- Slider that carries one suction pad along a crossbar of a sheet lifter.
- The crossbar is a painted tube 50 mm square. Datum: its axis.
- Two stop screws in the crossbar's side, 255 mm apart with 10 mm heads, limit the slide. At least 140 mm of travel is needed.
- A vertical guide, 34 mm in diameter and 53 mm long, is fixed to one side with its axis 47 mm from the datum. It brings up to 1.1 kN down.
- A hand knob with an M6 x 16 stud clamps from below, in a weld nut with a 7.9 mm collar.
- The pad's own joint forgives 10° of tilt.
- 1,200 a year, for workshops with dust and oil.

A short piece of square tube round the crossbar cannot fall off and needs no machining. The guide's place sets the outside: 47 mm less half of 34 leaves 30, so the tube is 60 mm wide.

That leaves the wall. At 4 mm the inside is 52, which gives the paint room and lets the holder lean up to about 3° under the offset load. The pad's joint takes that up easily. A 5 mm wall would leave no play at all, and 3 mm would double the lean.

The length is 90 mm. Between the stops this leaves 255 - 10 - 90 = 155 mm of travel. S355 tube is sawn and drilled once, with an 8 mm hole in the middle of the underside that centres the weld nut's collar. The tube is ordered with its inside weld bead removed, so the model shows it smooth: ordinary welded tube has a bead inside, often 1 to 2 mm high, which can use up the 2 mm of play and jam on the crossbar. At 1,200 a year, one saw cut and one hole in a jig keep it cheap.

The model, in CadQuery:

```python
"""Holder. x runs along the crossbar and z up; the origin is the middle of this tube, 1 mm below the crossbar's axis when the top wall rests on the crossbar."""

import cadquery as cq

WELD_NUT = {6: (11, 5, 8, 0.7), 8: (14, 6.5, 10.5, 0.8)}  # DIN 929: across flats, height, hole for the centring collar, its height
HOLDER, HOLDER_L = (60, 60, 4), 90  # tube ordered with its inside weld bead removed, to slide on the crossbar

w, h, wall = HOLDER  # box tube, corner radius two walls

outside = cq.Workplane("YZ").rect(w, h).extrude(HOLDER_L / 2, both=True).edges("|X").fillet(2 * wall)
inside = (
    cq.Workplane("YZ")
    .rect(w - 2 * wall, h - 2 * wall)
    .extrude(HOLDER_L / 2, both=True)
    .edges("|X")
    .fillet(wall)
)
bore = cq.Workplane("XY", origin=(0, 0, -h / 2)).circle(WELD_NUT[6][2] / 2).extrude(8)

result = outside.cut(inside).cut(bore)
```
